The link between shoulder and elbow of a small robot arm is yours. Measure along its axis from the shoulder end, z = 0. At z = 0 and z = 287 mm it butts against housings that are 115 mm across. From each housing a spigot 103.9 mm in diameter reaches 20 mm into the link, to be bonded. Each spigot has twelve radial M3 threads, 9.75 mm from the joint face and 30° apart, starting 15° from a 2.1 mm pin hole. That hole is in the housing's face at 54.15 mm radius, on the same side at both ends. A rubber band, 7.5 mm wide and 1.6 mm thick, will hide each ring of screws. A braided cable bundle under 10 mm runs through. The worst bending moment is 190 N·m, at which the shoulder's brake slips. Low weight matters, and the surface is wiped daily. Yearly need: 600.

Stiffness for little weight calls for a wide, thin tube. Since the bending is modest, the middle can be slimmer than the ends. That shape, hollow and waisted, is cast in A356 in a die round a sand core, then turned at both ends, drilled and painted.

The outside goes from 115 mm at the ends to 92 mm at the waist in one arc, with about 5 mm of wall. At the waist 190 N·m gives 190,000 × 46 / 1.30 million mm⁴ = 6.7 MPa.

Each end has a 104 mm socket, 21 mm deep, so the end face seats before the spigot bottoms. A groove 1.2 mm deep takes the band. In its floor are twelve countersunk holes, where 4.3 mm of wall remains for the 1.7 mm cones. A reamed 2 mm hole in each end face holds the pin that sets the angle.

The model, in build123d:

```python
"""Upper tube."""

from math import cos, hypot, radians, sin
from types import SimpleNamespace as Sizes
from typing import NamedTuple
from build123d import *

UPPER_ARM = 429
LEAD = 0.5
CLEAR_D = {2: 2.4, 2.5: 2.9, 3: 3.4, 4: 4.5, 5: 5.5, 6: 6.6, 10: 11}
SINK_D = 6.72  # ISO 10642 M3
LARGE = Sizes(
    name="Large", gear=25, face=79, rim_r=57.5, bright=8, band_r=58, belly_r=61, belly_z=0, crown=725, wall=4,
    screw=4, count=8, port_bolt_r=52, port_r=46, port_t=12, port_screw=16, ring_screw=40, motor_screw=16, web_screw=12, dowel=(4, 10), gear_dowel=40, motor_dowel=20,
    roller=(20, 95, 15), race_r=31, hub_bolt_r=25, hub_screw=(5, 16), ring_bolt_r=41.5, pilot_r=35, spacer=23, spline=7,
    cup_r=30.7, boss_r=20, boss=3, cup_bolt_r=15.25, cup_screw=(6, 10),  # the boss of a size 25 cup
    plate=5, foot=12, web=5, foot_bolt_r=43.5, carrier_r=39.5, deck_r=37.5, stator_r=38, gap_r=28.5, stack=28, winding=5, rotor_r=24.5, overhang=2.5, back_thread=4.8,
    bearing=(30, 42, 7), steady=(20, 27, 4), seal=(35, 45, 4), tube_seal=(20, 26, 4),
    clutch_r=19, clutch_newtons=130, pin_r=32, code_r=22, board_r=47, pillar_r=51, pillar=70, pillar_angles=(45, 135, 225, 315),
    tube_r=57.5, waist_r=46, spigot_r=52, spigot_bore_r=46, spigot=20, tube_lip=6, tube_screws=12, tube_pin_angles=(0, 0), link_wall=5,
    rated=128, peak=157, speed=180, watts=500, bus_amps=12, motor_amps=9.6, motor_wire="AWG18", bus_wire="AWG22",
    socket_pegs=(), lead_angle=235, mark_angle=180, bow_angle=20, code_lead=50, splices={"J1": (19.4, 13.5), "J2": (19.4, 29)},
)
TUBE_BAND = 7.5
BAND_SEAT = 1.2
PIN = (2, 6)
ARM = Sizes(s=LARGE, top=82, edge=9, dish=(42, 3), seam=(38, 23), line=(44.5, 19), port=71, spigot=True)
UPPER_TUBE = UPPER_ARM - 2 * ARM.port
TUBE_SEAM = 0.5
UP = (0, 0, 1)
ROUND = "round"
FLIP = Rot(180, 0, 0)


def polar(r, angle, z=0):
    return Vector(r * cos(radians(angle)), r * sin(radians(angle)), z)


def circle(r, count, z=0, start=0):
    return [polar(r, start + k * 360 / count, z) for k in range(count)]


def chamfered(corners):
    """A closed outline from corners (r, z) or (r, z, chamfer). A corner (r, z, radius, ROUND) is rounded by turned."""
    points = []
    for k, (r, z, *size) in enumerate(corners):
        if not size:
            points.append((r, z))
            continue
        for r2, z2, *_ in (corners[k - 1], corners[(k + 1) % len(corners)]):
            share = size[0] / hypot(r2 - r, z2 - z)
            points.append((r + (r2 - r) * share, z + (z2 - z) * share))
    return points


def turned(corners):
    """The solid of revolution about z of a half section."""
    with BuildPart() as part:
        with BuildSketch(Plane.XZ) as half:
            Polygon(*chamfered([c[:2] if ROUND in c else c for c in corners]), align=None)
            for r, z, radius, _ in (c for c in corners if ROUND in c):
                fillet(half.vertices().sort_by_distance((r, z))[0], radius)
        revolve(axis=Axis.Z)
    return part.part


def ring(r0, r1, z0, z1, *edge):
    return turned([(r0, z0, *edge) if r0 else (0, z0), (r1, z0, *edge), (r1, z1, *edge), (r0, z1, *edge) if r0 else (0, z1)])


class Drilling(NamedTuple):
    """A hole: depth is that of the full diameter; bore is a counterbore (diameter, depth), sink a countersink's diameter."""

    at: Vector
    along: Vector
    d: float
    depth: float
    tap: float = 0
    pitch: float = 0
    tap_depth: float = 0
    bore: tuple = ()
    sink: float = 0
    ream: bool = False

    def on(self, plane):
        return self._replace(at=plane.from_local_coords(self.at), along=plane.from_local_coords(Vector(self.along)) - plane.origin)


def drill(holes):
    """Cuts the holes from the part that is being built."""
    tools = []
    for h in holes:
        r, mouth = h.d / 2, (h.tap or h.d) / 2
        side = [(mouth, 0)]
        if h.bore:
            side = [(h.bore[0] / 2, 0), (h.bore[0] / 2, h.bore[1]), (mouth, h.bore[1])]
        if h.sink:
            side = [(h.sink / 2, 0), (mouth, h.sink / 2 - mouth)]
        if h.tap:
            side += [(mouth, h.tap_depth), (r, h.tap_depth)]
        tools.append(Plane(h.at, z_dir=h.along) * turned([(0, 0), *side, (r, h.depth), (0, h.depth + 0.6 * r)]))
    add(tools, mode=Mode.SUBTRACT)


def tube_pin(s, angle=0, z=0):
    return polar((s.spigot_r + s.tube_r - BAND_SEAT) / 2, angle, z)


def tube_bolts(s, r):
    """The radial screws under a tube's band: each one's place at that radius, and the way inward."""
    return [(p, Vector(-p.X, -p.Y, 0).normalized()) for p in circle(r, s.tube_screws, s.tube_lip + TUBE_BAND / 2, 180 / s.tube_screws)]


def waisted(s, length, inset=0):
    """A tube's outer body, or its hollow: straight under the bands, and one arc through the waist."""
    r, straight = s.tube_r - inset, s.tube_lip + TUBE_BAND + 2
    end = s.spigot + 3 if inset else 0
    if inset:
        r, straight = s.spigot_r - 1.5, end + 2
    with BuildPart() as part:
        with BuildSketch(Plane.XZ):
            with BuildLine():
                ThreePointArc((r, straight), (s.waist_r - inset, length / 2), (r, length - straight))
                Polyline((r, length - straight), (r, length), (0, length), (0, 0), (r, 0), (r, straight))
            make_face()
        revolve(axis=Axis.Z)
    return part.part


def tube_ends(length):
    return [Plane.XY, Plane(Pos(0, 0, length) * FLIP)]


def tube_holes(s, length):
    floor_r = s.tube_r - BAND_SEAT
    return [Drilling(p, way, CLEAR_D[3], floor_r - s.spigot_r + 1, sink=SINK_D).on(end) for end in tube_ends(length) for p, way in tube_bolts(s, floor_r)]


def tube_pin_holes(s, length):
    return [Drilling(tube_pin(s, angle), UP, PIN[0], PIN[1] / 2 + 1, ream=True).on(end) for end, angle in zip(tube_ends(length), s.tube_pin_angles)]


s = LARGE
length = UPPER_TUBE

socket = turned([(0, -1), (s.spigot_r + 2, -1), (s.spigot_r + 2, 0), (s.spigot_r, 0, LEAD), (s.spigot_r, s.spigot + 1), (0, s.spigot + 1)])
groove = ring(s.tube_r - BAND_SEAT, s.tube_r + 1, s.tube_lip, s.tube_lip + TUBE_BAND)
with BuildPart() as part:
    add(waisted(s, length))
    chamfer(part.faces().filter_by(Plane.XY).edges(), TUBE_SEAM)
    add(waisted(s, length, s.link_wall), mode=Mode.SUBTRACT)
    for end in tube_ends(length):
        add([end * socket, end * groove], mode=Mode.SUBTRACT)
    drill(tube_holes(s, length) + tube_pin_holes(s, length))

result = part.part
```
